The shoulder of a robot arm has a flat cheek on each side, and both need closing: over screw heads on one side, over moving cables on the other. One part for both sides, please; 200 a year.

Origin: the shoulder's axis, on the cheek's outer face; z up, mm.

- The flat face has a 75 radius round the axis and narrows to about 115 wide at its lower end. On the side with the screw heads it is narrowest at z -117, 114 wide, and widens again below. A ledge sticks out below, at z -140.5.
- The cables come out through a notch in their cheek, 44 wide, from z -105 down to the ledge. Beside the notch, this cheek's lower edge is bevelled by 3 and stands 1 above the ledge.
- M4 threads, 8 deep, at (0, 68), (±59, 34), (±62, -42), (±53, -111).
- A gasket keeps the cover 0.8 off the face.
- The cables stand up to 22.3 proud near the middle and less toward the sides.

The air carries dust and metal chips, and people lean on the arm when it stands still. There is no budget for moulds.

The cheek's outline and its screws are symmetrical about the vertical, so a symmetrical cover fits either side when turned round. I print it in PA12 powder and paint it: no mould, and curved walls cost nothing extra.

The cables need most depth in the middle. So the outer face is a barrel of 128 mm radius, 27 mm off the cheek at its crest, with broad bevels toward the rim. With a 3 mm wall there are 24 mm inside, just under 2 mm more than the cables need. The curve also stiffens the shell against a leaning hand.

The rim follows the 75 mm radius of the face. At the foot it ends at z -138, above the ledge, with rounded corners.

Chips could get in at two places. Across the cables' notch the foot has no face behind it, and the 2.5 mm between foot and ledge would lead straight in: on that side a strip of foam, 4 thick and 10 wide, is glued under the foot from corner to corner. It stands out 2 mm behind the rim, so that it also closes the 0.8 mm between rim and face. The cover is set on 2 mm too high and pressed down until its holes meet the threads. Behind the strip, the bevel and the 1 mm slit under that cheek would still lead from its sides to the notch: on both sides of the notch they are filled with silicone, flush with the face, before the cover goes on.

The other place is the rim at z -117, where it is 121.6 wide outside. A rim of 4 mm would be 113.5 wide inside, and on the side with the screw heads only 0.25 mm of it would lie on the face. So along both sides and round the top the rim is 7 mm wide, and at least 3 mm bear. It is thickened only in its first 6 mm, and takes no depth from the cables. The gasket must bear there too: I ask its designer to widen it inward along both sides, from 4.5 to 7.5 mm.

Seven bosses of 11.5 mm stand inside. Their screw seats are 2.4 mm thick, so an M4 x 10 has 6.8 mm of thread and doesn't touch the bottom.

The model, in CadQuery:

```python
"""Turret cover. The shoulder's axis lies at z 399 and the cheek's outer face at y -92; the cover stands out toward -y."""

import math
import cadquery as cq

SHOULDER_Z = 399
TURRET_Z = 219
CHEEK_R = 80
CHEEK_OUT = 92
CHEEK_BEVEL = 5
TURRET_COVER_SCREWS = [(0, 467), (-59, 433), (59, 433), (-62, 357), (62, 357), (-53, 288), (53, 288)]
GASKET_GAP = 0.8
COVER_WALL = 3
COVER_RIM = 7  # so that 3 of it lie on the cheek where that is narrowest
TURRET_COVER = [(30, 230, 24), (0, SHOULDER_Z, CHEEK_R - CHEEK_BEVEL)]  # circles (x, z, r); the first also stands at -x
TURRET_COVER_Z, TURRET_COVER_OUT, TURRET_COVER_R = 261, 119, 128  # on the cables' side a strip of foam closes the 2.5 under the foot
TURRET_COVER_FOOT = [(-57, TURRET_COVER_Z), (57, TURRET_COVER_Z), (117, 500), (-117, 500)]
FOOT_R = 16  # it rounds the lower corners
SCREW_CLEARANCE, SCREW_HEAD, SCREW_SEAT = 4.5, 8.2, 2.4


def outline(level, inset):
    """The wire round the cover's circles at y = level, moved inward by inset."""
    (u0, v0, r0), (u1, v1, r1) = TURRET_COVER
    heading = math.atan2(v1 - v0, u1 - u0) - math.asin((r1 - r0) / math.hypot(u1 - u0, v1 - v0))
    right, down = math.sin(heading), -math.cos(heading)
    r0, r1 = r0 - inset, r1 - inset
    low = (u0 + right * r0, v0 + down * r0)
    high = (u1 + right * r1, v1 + down * r1)
    return (
        cq.Workplane("XZ", origin=(0, level, 0))
        .moveTo(-u0, v0 - r0)
        .lineTo(u0, v0 - r0)
        .tangentArcPoint(low, relative=False)
        .lineTo(*high)
        .threePointArc((u1, v1 + r1), (-high[0], high[1]))
        .lineTo(-low[0], low[1])
        .tangentArcPoint((-u0, v0 - r0), relative=False)
        .close()
        .val()
    )


def tapered(steps):
    """A body through the outline at each (level, inset)."""
    return cq.Workplane(obj=cq.Solid.makeLoft([outline(*step) for step in steps], True))


def barrel(radius):
    return (
        cq.Workplane("XY", origin=(0, TURRET_COVER_R - TURRET_COVER_OUT, TURRET_Z))
        .circle(radius)
        .extrude(500 - TURRET_Z)
    )


rim = -CHEEK_OUT - GASKET_GAP
depth = TURRET_COVER_OUT + 1 + rim + 2
behind = cq.Workplane("XZ", origin=(0, rim + 2, 0)).plane

foot = (
    cq.Workplane(behind)
    .polyline(TURRET_COVER_FOOT)
    .close()
    .extrude(depth)
    .edges("|Y")
    .edges("<Z")
    .fillet(FOOT_R)
)
inner_foot = (
    cq.Workplane(behind)
    .polyline(TURRET_COVER_FOOT)
    .close()
    .offset2D(-COVER_WALL)
    .extrude(depth)
    .edges("|Y")
    .edges("<Z")
    .fillet(FOOT_R - COVER_WALL)
)
posts = cq.Workplane(behind).pushPoints(TURRET_COVER_SCREWS).circle(11.5 / 2).extrude(depth)

room = (
    tapered([(rim + 1, COVER_RIM), (rim - 6, COVER_RIM), (-TURRET_COVER_OUT - 1, 23)])
    .intersect(barrel(TURRET_COVER_R - COVER_WALL))
    .intersect(inner_foot)
    .cut(posts)
)

# Counterbored screw holes
heads = (
    cq.Workplane("XZ", origin=(0, rim - SCREW_SEAT, 0))
    .pushPoints(TURRET_COVER_SCREWS)
    .circle(SCREW_HEAD / 2)
    .extrude(25)
)
drills = (
    cq.Workplane("XZ", origin=(0, rim, 0))
    .pushPoints(TURRET_COVER_SCREWS)
    .circle(SCREW_CLEARANCE / 2)
    .extrude(SCREW_SEAT)
)

result = (
    tapered([(rim, 0), (rim - 2.5, 0), (-TURRET_COVER_OUT - 1, 19)])
    .intersect(barrel(TURRET_COVER_R))
    .intersect(foot)
    .cut(room)
    .cut(heads)
    .cut(drills)
)
```
